The wearer of this prosthetic leg also goes barefoot, so its steel springs need a cover that looks like a left foot and fits a shoe. It must come off by hand for service, and must not slip while walking. Yearly need: 1000.

Datum: ankle axis, x to the back, y inward, z up.

- A sole spring, 3 mm thick, has its underside at z = -71. It runs from x = 33 to -102, then curves up by 20 degrees to a tip at x = -130. It is 28 mm wide at the heel and 38 at the ball, centred on y = -4.
- A second spring rises toward the heel above it, 51 mm wide at x = -19, with its top at z = -43.
- The ankle, about 60 mm wide with its sock, leaves through the top from about z = -30.

The foot may be 240 mm long and 85 mm wide. The sole takes 1300 N at each step, on wet and rough ground.

It has to stretch over the springs, grip them and wear well, so it is moulded in skin-coloured polyurethane rubber. The hollow is wider than its opening, so the mould needs a loose last, over which the finished shell is stretched off.

The wall is 2.5 mm, thin enough to stretch. Under the sole spring the rubber is 4 to 6 mm thick, since it takes the wear.

Three features hold the shell. The sole spring lies 2 mm deep in a seat of its own outline. Its toe slides into a snug pocket that starts at x = -104. At the back a lip reaches 5 mm over its heel end. To remove the shell, one pulls this lip off first.

The outside is 216 mm long and 77 mm wide, with five toes and shallow nail beds. The opening's rim slopes down from the instep to about z = -33 beside the ankle.

CAD program (build123d, mm):

```python
"""Foot shell. Skin-coloured, with 4 to 6 mm of sole under the blade."""

import math
from collections import namedtuple
from functools import cache
from build123d import *

FOOT_ROWS = [(-147, -17, 19, -62, -54, -58), (-136, -32, 25, -67, -50, -59), (-122, -41, 28, -72, -47, -61), (-104, -44, 30, -77, -43, -64), (-80, -45, 30, -77, -31, -63),
             (-55, -41, 30, -77, -9, -58), (-30, -36, 31, -77, 10, -50), (0, -34, 32, -77, 12, -48), (20, -32, 29, -77, 10, -50), (35, -27, 24, -76, 4, -52),
             (44, -18, 15, -72, -6, -54), (49, -5, 3, -61, -20, -50)]
NAIL_DEPTH = 0.4
FOOT_WALL = 2.5
FOOT_RIM, RIM_SLOPE = [(-66, -9), (-44, -10), (-26, -19), (-8, -29), (10, -33), (30, -29), (55, -26)], 0.08
TOES = [(-167, 13, 11, 8, 15), (-166, -5, 7, 6.5, -3), (-161, -17, 6.5, 6.5, -14), (-151, -27.5, 6.5, 6, -24), (-139, -35.5, 6, 6, -34)]  # tip, y, half width, half height, y at the root
TOE_Z, TOE_ROOT = -58, -112
BLADE_BEND = 40
SOLE_BLADE, SOLE_Z, SOLE_HEEL, SOLE_BALL, TOE_SPRING, TOE_FLAT, SOLE_Y = 3, -71, 33, -102, 20, 14, -4
SOLE_WIDTHS = [(SOLE_HEEL, 14, 13), (-40, 15.5, 100), (SOLE_BALL + 26, 19, 60)]  # x, half width, corner radius
SOLE_TIP = [(0, SOLE_WIDTHS[-1][1]), (-TOE_FLAT, 13, 6)]
HEEL_LIP = 5
TOE_POCKET = -104


def polar(radius, angle):
    return radius * math.cos(math.radians(angle)), radius * math.sin(math.radians(angle))


Arc = namedtuple("Arc", "u v radius")  # in an outline: an arc to this point, turning left if the radius is positive
UP = (0, 0, 1)
INWARD = (0, 1, 0)


def outline(points, chamfers=False):
    """A face from its corners. A third number rounds that corner, or chamfers it."""
    corners, stops = [Vector(p[0], p[1]) for p in points], []
    for k, (p, here) in enumerate(zip(points, corners)):
        if isinstance(p, Arc) or len(p) == 2:
            stops.append((here, p.radius if isinstance(p, Arc) else 0))
            continue
        a, b = (corners[k - 1] - here).normalized(), (corners[(k + 1) % len(points)] - here).normalized()
        back = p[2] if chamfers else p[2] / math.tan(math.radians(a.get_angle(b)) / 2)
        stops += [(here + a * back, 0), (here + b * back, 0 if chamfers else math.copysign(p[2], b.cross(a).Z))]
    edges, last = [], stops[-1][0]
    for end, radius in stops:
        if (chord := end - last).length < 1e-4:
            continue
        sag = radius and radius - math.copysign(math.sqrt(max(radius ** 2 - chord.length ** 2 / 4, 0)), radius)
        edges.append(Edge.make_three_point_arc(last, (last + end) / 2 + chord.normalized().cross(Vector(UP)) * sag, end) if radius else Edge.make_line(last, end))
        last = end
    face = Face(Wire(edges))
    return face if face.normal_at().Z > 0 else -face


def side_view(points):
    """An outline in x and z."""
    return Plane.XZ * outline(points)


def both_halves(half):
    """An outline in x and y, from the corners of one half."""
    return outline(half + [(p[0], -p[1], *p[2:]) for p in half[::-1]])


def even(rows, count):
    """Rows at even steps, on curves that pass through the given ones and never overshoot them."""
    steps = [math.hypot(b[0] - a[0], max(abs(v - u) for u, v in zip(a[1:], b[1:]))) for a, b in zip(rows, rows[1:])]
    rates = [[(v - u) / h for u, v in zip(a, b)] for a, b, h in zip(rows, rows[1:], steps)]
    slopes = [rates[0], *([2 * p * q / (p + q) if p * q > 0 else 0 for p, q in zip(a, b)] for a, b in zip(rates, rates[1:])), rates[-1]]
    out = []
    for i in range(count):
        s, k = i * sum(steps) / (count - 1), 0
        while k < len(steps) - 1 and s > steps[k]:
            s, k = s - steps[k], k + 1
        t, h = s / steps[k], steps[k]
        out.append([(1 + 2 * t) * (1 - t) ** 2 * a + t * (1 - t) ** 2 * h * p + t * t * (3 - 2 * t) * b + t * t * (t - 1) * h * q for a, b, p, q in zip(rows[k], rows[k + 1], slopes[k], slopes[k + 1])])
    return out


def oval(plane, level, u0, u1, v0, v1, widest=None, full=(2, 2), points=16):
    """A closed section at a level over the plane. full: 2 is an ellipse and 4 nearly square, above and below its widest line."""
    widest, ring = (v0 + v1) / 2 if widest is None else widest, []
    for k in range(points):
        c, s = polar(1, 360 * k / points - 90)
        r = (abs(c) ** full[s < 0] + abs(s) ** full[s < 0]) ** (-1 / full[s < 0])
        ring.append(plane.from_local_coords(((u0 + u1) / 2 + (u1 - u0) / 2 * r * c, widest + (v1 - widest if s > 0 else widest - v0) * r * s, level)))
    return Wire([Edge.make_spline(ring, periodic=True, parameters=list(range(points + 1)))])


SOLE_TOP = SOLE_Z + SOLE_BLADE


@cache
def sole_form():
    """From the heel to the toes, where it curves up."""
    bend = Pos(SOLE_BALL, 0, SOLE_TOP + BLADE_BEND)
    wide = SOLE_WIDTHS[-1][1]
    end = Pos(SOLE_BALL, SOLE_Y, SOLE_Z) * Face.make_rect(2 * wide, SOLE_BLADE, Plane.YZ.shift_origin((0, 0, SOLE_BLADE / 2)))
    with BuildPart() as blade:
        extrude(Pos(0, SOLE_Y, SOLE_Z) * both_halves(SOLE_WIDTHS + [(SOLE_BALL, wide)]), SOLE_BLADE)
        revolve(end, Axis(bend.position, INWARD), TOE_SPRING)
        extrude(bend * Rot(0, TOE_SPRING, 0) * Pos(0, SOLE_Y, -BLADE_BEND - SOLE_BLADE) * both_halves(SOLE_TIP), SOLE_BLADE)
    return blade.part


def toe(tip, y, wide, high, root_y):
    rows = [(tip + wide - polar(wide, a)[0], y, polar(wide, a)[1], polar(high, a)[1], TOE_Z) for a in (12, 35, 62, 90)]
    rows += [((tip + wide + TOE_ROOT) / 2, (y + root_y) / 2, wide + 1, high + 2, TOE_Z - 0.5), (TOE_ROOT, root_y, wide, high + 2, TOE_Z - 3)]
    return Solid.make_loft([oval(Plane.YZ, x, c - w, c + w, z - h, z + h, points=8) for x, c, w, h, z in even(rows, 14)])


def nail(tip, y, wide, high, root_y):
    """The shallow bed of a toe's nail."""
    with BuildPart() as bed:
        with BuildSketch(Plane.XY.offset(TOE_Z + 1)):
            with Locations((tip + 0.9 * wide, y)):
                RectangleRounded(1.15 * wide, 1.1 * wide, 0.42 * wide)
        extrude(amount=high)
        add(Pos(0, 0, -NAIL_DEPTH) * toe(tip, y, wide, high, root_y), mode=Mode.SUBTRACT)
    return bed.part


def over_rim(rise=0.0):
    """All that lies above the foot shell's opening."""
    rim = [Vector(x, -60, z + rise + 60 * RIM_SLOPE) for x, z in FOOT_RIM]
    corners = [rim[-1], rim[-1] + (0, 0, 60), rim[0] + (0, 0, 60), rim[0]]
    return Solid.extrude(Face(Wire([Edge.make_spline(rim), *(Edge.make_line(a, b) for a, b in zip(corners, corners[1:]))])), (0, 120, -120 * RIM_SLOPE))


@cache
def foot_form():
    with BuildPart() as foot:
        add(Solid.make_loft([oval(Plane.YZ, *row, full=(2.2, 3)) for row in even(FOOT_ROWS, 30)]))
        for sizes in TOES:
            add(toe(*sizes))
            add(nail(*sizes), mode=Mode.SUBTRACT)
        add(over_rim(), mode=Mode.SUBTRACT)
    return foot.part


def foot_inside(wall):
    heel = FOOT_ROWS[-1][0]
    rows = [(x - wall * (max(x, 0) / heel) ** 3, outer + wall, inner - wall, sole + wall, top - 1.3 * wall, widest) for x, outer, inner, sole, top, widest in FOOT_ROWS[1:]]
    return Solid.make_loft([oval(Plane.YZ, *row, full=(2.2, 3)) for row in even(rows, 28)])


@cache
def foot_room():
    """The hollow in the foot shell, with a seat for the sole blade, a snug pocket round its toe and a lip over its heel"""
    with BuildPart() as room:
        add(foot_inside(FOOT_WALL))
        extrude(side_view([(-160, 0), (TOE_POCKET - 25, 0), (TOE_POCKET, SOLE_TOP - 1), (SOLE_HEEL - HEEL_LIP, SOLE_TOP - 1), (SOLE_HEEL - HEEL_LIP, SOLE_TOP + 2), (60, SOLE_TOP + 22), (60, -90), (-160, -90)]),
                60, both=True, mode=Mode.SUBTRACT)
        add(sole_form())
    return room.part


with BuildPart() as shell:
    add(foot_form())
    add(foot_room(), mode=Mode.SUBTRACT)

result = shell.part
```
